In each corner of a steel welding table, something must pass the leg's push into the two walls that meet there. Datum: the leg's axis, with x and y toward the walls.

- The walls' inner faces are 84.12 mm from the axis, in x and in y.
- Each wall has a rebate 2 mm deep along its lower edge, with a ledge at the top that can bear upward load. The rebates end 80.12 mm from the axis, short of the corner, with a 7 mm radius.
- The leg's head is a plate 155 mm square and 9.53 mm thick, with 11 mm holes on a 125 mm square. M10 x 25 screws come up through it.
- Load: 9.8 kN upward from the leg.
- The leg must come off for transport.
- Four to a table, 240 a year.

A flat plate in the corner does this if it reaches under both ledges. I laser cut it from 15.88 mm S355, 245 mm square, so that it enters each rebate by 1.75 mm and is welded there. The ledges then take the push, and the welds only keep it in place.

If one wall took everything, 9.8 kN at 84 mm would bend a 230 mm edge to 85 MPa, so the thickness is safe. It also gives the M10 threads 15.88 mm, and the screws reach 15.5 mm into it without standing out.

The outer corner is cut back 15 mm to clear the rounded ends of the rebates. The inner corner loses 120 mm, since neither wall nor leg head reaches it.

The model, in build123d:

```python
"""Leg seat."""

from build123d import *

T16 = 15.88
PLAY = 0.5  # half of it is left between the seat and the bottom of each rebate
TABLE_W = 1000
HOUSING = 2  # depth of the walls' rebates
SEAT = 245
SEAT_CLIP = 120
SEAT_NICK = 15
LEG_X = 400
HEAD_PITCH = 125
HEAD_SCREW = 10


def square(pitch):
    return [(x * pitch / 2, y * pitch / 2) for x in (-1, 1) for y in (-1, 1)]


HOUSED = HOUSING - PLAY / 2  # how far the seat enters each wall
SEAT_CORNER = TABLE_W / 2 - T16 + HOUSED - LEG_X

with BuildPart() as seat:
    with BuildSketch() as outline:
        with Locations((SEAT_CORNER, SEAT_CORNER)):
            Rectangle(SEAT, SEAT, align=Align.MAX)
        corners = outline.vertices().sort_by(Axis((0, 0, 0), (1, 1, 0)))
        chamfer(corners[0], SEAT_CLIP)
        chamfer(outline.vertices().sort_by(Axis((0, 0, 0), (1, 1, 0)))[-1], SEAT_NICK)
    extrude(amount=T16)
    with Locations(*square(HEAD_PITCH)):
        Hole(HEAD_SCREW / 2)

result = seat.part
```
